A machine of about 650 kg is rolled into place and levelled on eight bought castors. This part joins one castor to the underside of a 100 mm wide steel beam, 135 mm above the floor. The castor is 105 mm tall to the top of its 96 × 96 mm plate, which is 7 mm thick and has four 9 mm holes on a 76 mm square, centred under the beam. Its wheel swivels, and runs 58 mm off the plate's centre. Stiffeners under the beam end 95 mm from the castor's centre. On an uneven floor two castors may carry everything, 3.2 kN each. The shop needs 320 a year.

The castor's height and the beam's leave exactly 30 mm to fill, so the pad is a solid block of S235 flat bar, sawn to length and tapped. It is welded to the beam and painted with it.

At 100 mm it is as wide as the beam. Its length of 110 mm covers the castor's plate with 7 mm over at each end, and leaves 40 mm to each stiffener for the welding torch.

Four M8 threads, 16 mm deep, match the castor's holes. An M8 × 20 screw through the 7 mm plate finds 13 mm of thread. The holes are blind: drill point included they go in about 22 mm, so some 8 mm of steel stays between them and the welded face. Spread over the castor's plate, 3.2 kN is 0.35 MPa. When the machine rolls, the wheel's 58 mm offset adds 186 N m, which brings the plate's edge to about 1.6 MPa, still very little for S235. The load then lies 10 mm outside the plate and pulls at the two far screws with some 0.2 kN each, where an M8 holds over 10 kN.

CAD program (FreeCAD, mm):

```python
"""Castor pad, drawn upside down: z = 0 is welded to the beam, and the tapped face on z = 30 looks down at the castor."""

import FreeCAD as App
import Part
from FreeCAD import Vector

PITCH = {4: 0.7, 5: 0.8, 6: 1, 8: 1.25, 10: 1.5, 12: 1.75, 16: 2}


def grid(xs, ys):
    return [(x, y) for x in xs for y in ys]


def both(size):
    return (-size, size)


BEAM = 100
CASTOR_PAD_L = 110
CASTOR_PAD_T = 30
CASTOR_SCREWS = grid(both(38), both(38))


def tap(body, points, z, d, depth):
    """Blind tapped holes: the drill goes three pitches deeper and leaves its point."""
    pitch = PITCH[d]
    core, floor = round(d - pitch, 1) / 2, -depth - 3 * pitch
    thread = Part.makeCylinder(d / 2, depth, Vector(0, 0, -depth))
    drill = Part.makeCylinder(core, -depth - floor, Vector(0, 0, floor))
    point = Part.makeCone(0, core, 0.6 * core, Vector(0, 0, floor - 0.6 * core))
    tool = thread.multiFuse([drill, point])
    return body.cut([tool.translated(Vector(x, y, z)) for x, y in points])


def make_castor_pad():
    pad = Part.makeBox(CASTOR_PAD_L, BEAM, CASTOR_PAD_T, Vector(-CASTOR_PAD_L / 2, -BEAM / 2, 0))
    return tap(pad, CASTOR_SCREWS, CASTOR_PAD_T, 8, 16)


result = make_castor_pad()
Part.show(result)
```
